Needed 4,000 times a year, this tube closes the outer end of an oil-filled solenoid, guides its armature, leads flux into it and carries the nut that holds the coil. Outward from the valve's end face, a non-magnetic steel ring, 20 mm inside and 22.6 mm outside, ends at 31 mm; the coil, with a 23.2 mm bore and an O-ring of 23 mm bore at its outer end, reaches 50 mm, and its nut has an M22 x 1.5 thread from 57 to 72 mm. The armature, 17 mm across, lies between 23.3 and 50.3 mm at rest and moves 3 mm either way, while a hand-operated 5.94 mm pin with a 9 x 2 mm inner head moves 6.7 mm inward from rest, its sliding O-ring 13.6 mm outside the head's inner face; tank oil reaches 80 bar, 100 bar on test.

One turned piece serves as guide, end stop and thread, so the pin's bore is the only opening at the outer end. Low-carbon steel C10C conducts the flux and can be laser welded to the ring; only the outside is zinc plated.

The 17.2 mm bore gives the armature 0.1 mm a side. It ends 54 mm from the valve's face, 0.7 mm beyond the armature's furthest position. Past the ring, the wall is at least 2.7 mm, so 100 bar gives a hoop stress of 10 × 8.6 / 2.7 = 32 MPa.

A 10 mm recess, 2 mm deep, takes the pin's head, which keeps it out of the armature's way. The pin then runs in a 6 mm bore. A 30° cone leads its O-ring in, and the ring stays in the bore over the whole 6.7 mm.

Outside, a 4 mm spigot enters the ring, and the weld seam is sunk to 22.6 mm so that the coil slides over it. The shoulder behind the M22 x 1.5 thread tapers to 21.8 mm and steers the coil's O-ring onto the 23 mm surface.

CAD program (build123d, mm):

```python
"""Guide tube. The solid's z = 0 is its inner end, 27 mm outward from the valve's end face; the places below are counted from that face."""

from math import radians, tan
from build123d import *

UP = (0, 0, 1)
ON_END = (Align.CENTER, Align.CENTER, Align.MIN)
CUT = Mode.SUBTRACT
PILOT_STROKE = 3
TUBE_D, TUBE_BORE, TUBE_END, LAP_D, LAP = 23, 17.2, 72, 20, 4
POLE_Z = 20
SEAM_D, SEAM_LAND, SEAM_RAMP, SHOULDER_LEAD = 22.6, 1.5, 1, (21.8, 1)  # the weld beads lie sunk, so that the coil slides over them
GUIDE_Z, NUT_THREAD, NUT_RELIEF = 27, (22, 1.5), (19.6, 56, 59)
ARMATURE_L = 27
BUSH_OUT = 0.3
ARMATURE_Z, FLOAT = POLE_Z + BUSH_OUT + PILOT_STROKE, PILOT_STROKE + 0.7  # the idle armature stays clear of its tube's floor
FLOOR_Z = ARMATURE_Z + ARMATURE_L + FLOAT
OVERRIDE_D = 6
OVERRIDE_HEAD = (9, 2)
OVERRIDE_LEAD = (7.2, 30)


def rod(d, start, end, mode=Mode.ADD):
    """A cylinder along z."""
    with Locations((0, 0, start)):
        Cylinder(d / 2, end - start, align=ON_END, mode=mode)


def lead_in(place, way, d, mouth, angle):
    """A cone that steers a seal into a bore of d."""
    with Locations(Plane(place, z_dir=way)):
        Cone(mouth / 2, d / 2, (mouth - d) / 2 / tan(radians(angle)), align=ON_END, mode=CUT)


def turned(profile):
    """A round piece from its half section, as (diameter, z)."""
    with BuildPart() as part:
        with BuildSketch(Plane.XZ):
            Polygon(*[(d / 2, z) for d, z in profile], align=None)
        revolve(axis=Axis.Z)
    return part.part


(relief, start, stop), seam = NUT_RELIEF, GUIDE_Z + LAP
with BuildPart() as part:
    with Locations((0, 0, -GUIDE_Z)):
        rod(NUT_THREAD[0], stop, TUBE_END)
        chamfer(part.edges().group_by(Axis.Z)[-1], 1)
        rod(relief, start, stop)
        add(turned([(0, seam), (SEAM_D, seam), (SEAM_D, seam + SEAM_LAND), (TUBE_D, seam + SEAM_LAND + SEAM_RAMP),
                    (TUBE_D, start - SHOULDER_LEAD[1]), (SHOULDER_LEAD[0], start), (0, start)]))
        rod(LAP_D - 0.05, GUIDE_Z, GUIDE_Z + LAP)
        rod(TUBE_BORE, GUIDE_Z, FLOOR_Z, CUT)
        rod(OVERRIDE_HEAD[0] + 1, FLOOR_Z, FLOOR_Z + OVERRIDE_HEAD[1], CUT)
        rod(OVERRIDE_D, FLOOR_Z, TUBE_END, CUT)
        lead_in((0, 0, FLOOR_Z + OVERRIDE_HEAD[1]), UP, OVERRIDE_D, *OVERRIDE_LEAD)

result = part.part
```
